We need 3,000 a year of a wheel that takes drive from the first pinion of a mini servo and passes it to a pinion on its own axis. The lower bush of that axis stands on a post, which the wheel has to clear. Heights in mm from the bush's upper face.

- Post: 5.4 across, top at −0.3. Bush flange: 4 across, up to 0.
- Driving pinion: 11 teeth, module 0.3, 20°, shift +0.8, tip 4.25, at 6.4 centres, between −3.4 and −2.0. Reduction 32:11.
- Floor and another wheel at −3.4.
- Above −1.8, a 5.25 mm pinion stands at the same 6.4 centres. Above 1.9, a wheel passes overhead.
- Driven pinion's stub, 0 to 1.6: 9 teeth, module 0.3, shift +0.7, turned to 3.1 over the tips.
- Torque: 0.14 N m at peak. About 2,050 rpm, greased.

Drive comes in low and leaves high, with a post between, so the wheel becomes a bell. Its 5.7 mm bore clears the post by 0.15 mm all round. The 7.1 mm outside clears the neighbouring pinion by 0.22 mm, which leaves a 0.7 mm wall.

The 32 teeth sit at the open end, 1.1 mm wide, with 0.25 mm to the floor. Their root is 8.27 mm, larger than the bell, so a hob runs past it freely. At a working radius of 4.76 mm, 0.14 N m is 29 N. On teeth this small I choose 16MnCr5, case-hardened after turning, broaching and hobbing.

The crown is 1.6 mm thick and uses the stub's whole length. Its toothed hole is 0.015 mm tight over the tips, which centres and grips. It is 0.01 mm clear on tooth thickness, so that the flanks key without wedging the hardened hub apart.

CAD program (CadQuery, mm):

```python
"""Second wheel. A bell that reaches down over the post, here called the bridge.

z = 0 is the bell's open end, 3.15 below the bush's upper face. BRIDGE_Z (the post's top) and WHEEL_2_Z (the open end) are heights above the servo's underside.
"""

import math
import cadquery as cq


class Gear:
    def __init__(self, module, teeth, shift, tip_d, thinned):
        self.module = module
        self.teeth = teeth
        self.shift = shift
        self.tip_d = tip_d
        self.thinned = thinned  # what each tooth gives to the backlash


GAP = 0.1
WHEEL_2 = Gear(0.3, 32, -0.96, 9.65, 0.02)
PINION_2 = Gear(0.3, 9, 0.7, 3.6, 0.01)
PRESSURE_ANGLE = 20
FACE_2 = 1.1
STUB_D, STUB_PRESS, STUB_PLAY = (3.7, 3.1, 4.5), 0.015, 0.01  # the pinions' teeth, turned down, are pressed into their wheels: tight over the tips, clear on the flanks
BELL_D, BELL_BORE, CROWN_T = 7.1, 5.7, 1.6
BUSH_FLANGE_T = 0.3
BRIDGE_Z = 21
GEAR_2_Z = BRIDGE_Z + BUSH_FLANGE_T
WHEEL_2_Z = 18.15


def level(z):
    return cq.Workplane("XY", origin=(0, 0, z))


def polar(radius, angle):
    return (radius * math.cos(angle), radius * math.sin(angle))


def root_d(gear):
    return gear.module * (gear.teeth - 2.5 + 2 * gear.shift)


def flank(gear, tip_d, play=0.0):
    """Radius and half angle of a tooth from root to tip: an involute, and below its base circle the flare that the hob's corner leaves."""
    pressure, pitch_r, root_r = math.radians(PRESSURE_ANGLE), gear.module * gear.teeth / 2, root_d(gear) / 2
    base_r = pitch_r * math.cos(pressure)
    involute = lambda a: math.tan(a) - a
    half = (math.pi / 2 + 2 * gear.shift * math.tan(pressure) - gear.thinned / gear.module) / gear.teeth + involute(pressure)
    corner = gear.module * (math.pi / 4 - 1.25 * math.tan(pressure))
    flare = lambda r: math.pi / gear.teeth - math.acos(root_r / r) + (math.sqrt(r**2 - root_r**2) - corner) / pitch_r
    low = max(base_r, root_r)
    points = [(r, flare(r)) for r in (root_r, (3 * root_r + low) / 4) if low > root_r]
    first, last = (math.sqrt((r / base_r) ** 2 - 1) for r in (low, tip_d / 2))
    steps = 4 if gear.shift > 0 else 2  # a pinion's flank takes two arcs
    points += [(base_r * math.hypot(1, roll), half - involute(math.atan(roll))) for roll in (first + (last - first) * k / steps for k in range(steps + 1))]
    return [(r, a + play / 2 / r) for r, a in points]


def gear_plan(gear, z, tip_d=None, play=0.0):
    """Spur teeth, the first on +x; with play on their thickness, the hole that takes them."""
    side, pitch = flank(gear, tip_d or gear.tip_d, play), 2 * math.pi / gear.teeth
    points = []  # ends and midpoints of the arcs, by turns
    for at in (k * pitch for k in range(gear.teeth)):
        rising, falling = ([polar(r, at + way * a) for r, a in side] for way in (-1, 1))
        points += rising + [polar(side[-1][0], at)]
        points += falling[::-1] + [polar(side[0][0], at + pitch / 2)]
    plan = level(z).moveTo(*points[0])
    for middle, end in zip(points[1::2], points[2::2] + points[:1]):
        plan = plan.threePointArc(middle, end)
    return plan.close()


def hub_bore(hub):
    """The drilled hole clears the stub's roots."""
    return round(root_d(hub) + GAP, 1)


def cut_hub(body, hub, stub_d, z0, z1):
    """Cuts the toothed hole that grips and centres a stub by its tips; the flanks key it."""
    teeth = gear_plan(hub, z0, stub_d - STUB_PRESS, STUB_PLAY).extrude(z1 - z0)
    drilled = level(z0).circle(hub_bore(hub) / 2).extrude(z1 - z0)
    return body.cut(teeth).cut(drilled)


hollow = GEAR_2_Z - WHEEL_2_Z
wheel = (
    gear_plan(WHEEL_2, 0)
    .extrude(FACE_2)
    .union(level(0).circle(BELL_D / 2).extrude(hollow + CROWN_T))
    .cut(level(0).circle(BELL_BORE / 2).extrude(hollow))
)

result = cut_hub(wheel, PINION_2, STUB_D[1], hollow, hollow + CROWN_T)
```
